- Joins an upright lift cylinder to the beam of a vacuum spreader that hangs below it, and carries the arm of the control console.
- Datum: the cylinder's axis, and the part's underside. x runs along the beam.
- Cylinder: end cap 112 mm square, seated on top of the part; four M10 threads on an 89 mm square; a round pilot 55 mm in diameter, 4 mm high.
- Below: two holders for the beam, 80 mm wide and 50 mm long, centred at x = ±132 mm, their tops on the datum.
- Console arm: a 40 mm square tube, level and square to the beam, its end 85 mm from the axis and its centre 37 mm up.
- Load: 1.75 kN down at each holder.
- Indoors; 200 a year.

The load comes in at x = ±132 mm and leaves through screws at ±44.5 mm, so the part is a short beam loaded from below. I bend it as an upward-open U from 8 mm S355: the web takes cylinder and holders, one wall takes the console's arm and stiffens the web.

At the screws the moment is 1.75 kN x 87.5 mm = 153 N m. The 100 mm of flat web left by holes and window would alone see about 144 N/mm².

It is 330 mm long, 8 mm more than the holders need at each end. The walls are 170 mm apart outside. With an inner bend radius of 15 mm, 124 mm of flat is left for the 112 mm cap.

A 56 mm hole clears the pilot, and four 11 mm holes are drilled after bending, so the bend can't shift them. The walls are 87 mm high with cut-off corners and two 12 mm holes each; the one opposite the console's arm has a window.

CAD program (CadQuery, mm):

```python
"""Saddle."""

import cadquery as cq

SADDLE_L = 330
SADDLE_W = 170
SADDLE_H = 87
SADDLE_T = 8
SADDLE_R = 15
SADDLE_CORNER, SADDLE_WINDOW, SADDLE_HOLE, SADDLE_HOLE_AT = (45, 37), (110, 37), 12, (95, 63)
SADDLE_SCREW_HOLE, SADDLE_SILL = 11, 60  # the window begins at the sill
BOSS_D = 55
TIE_PITCH = 89

TIES = [(i * TIE_PITCH / 2, j * TIE_PITCH / 2) for i in (-1, 1) for j in (-1, 1)]

half, (run, drop) = SADDLE_L / 2, SADDLE_CORNER

saddle = (
    cq.Workplane("XZ")
    .polyline([(-half, 0), (half, 0), (half, SADDLE_H - drop), (half - run, SADDLE_H), (run - half, SADDLE_H), (-half, SADDLE_H - drop)])
    .close()
    .pushPoints([(s * SADDLE_HOLE_AT[0], SADDLE_HOLE_AT[1]) for s in (-1, 1)])
    .circle(SADDLE_HOLE / 2)
    .extrude(SADDLE_W / 2, both=True)
    .faces("<Z")
    .edges("|X")
    .fillet(SADDLE_R + SADDLE_T)
)

channel = (
    cq.Workplane("XY", origin=(0, 0, SADDLE_T))
    .box(2 * SADDLE_L, SADDLE_W - 2 * SADDLE_T, SADDLE_H, centered=(True, True, False))
    .faces("<Z")
    .edges("|X")
    .fillet(SADDLE_R)
)

window = (
    cq.Workplane("XY")
    .box(SADDLE_WINDOW[0], SADDLE_W, SADDLE_WINDOW[1], centered=(True, False, False))
    .translate((0, -SADDLE_SILL - SADDLE_W, 0))
)

screw_holes = cq.Workplane("XY").pushPoints(TIES).circle(SADDLE_SCREW_HOLE / 2).extrude(SADDLE_T)
pilot = cq.Workplane("XY").circle((BOSS_D + 1) / 2).extrude(SADDLE_T)  # the cylinder's pilot

result = saddle.cut(channel).cut(window).cut(screw_holes).cut(pilot)
```
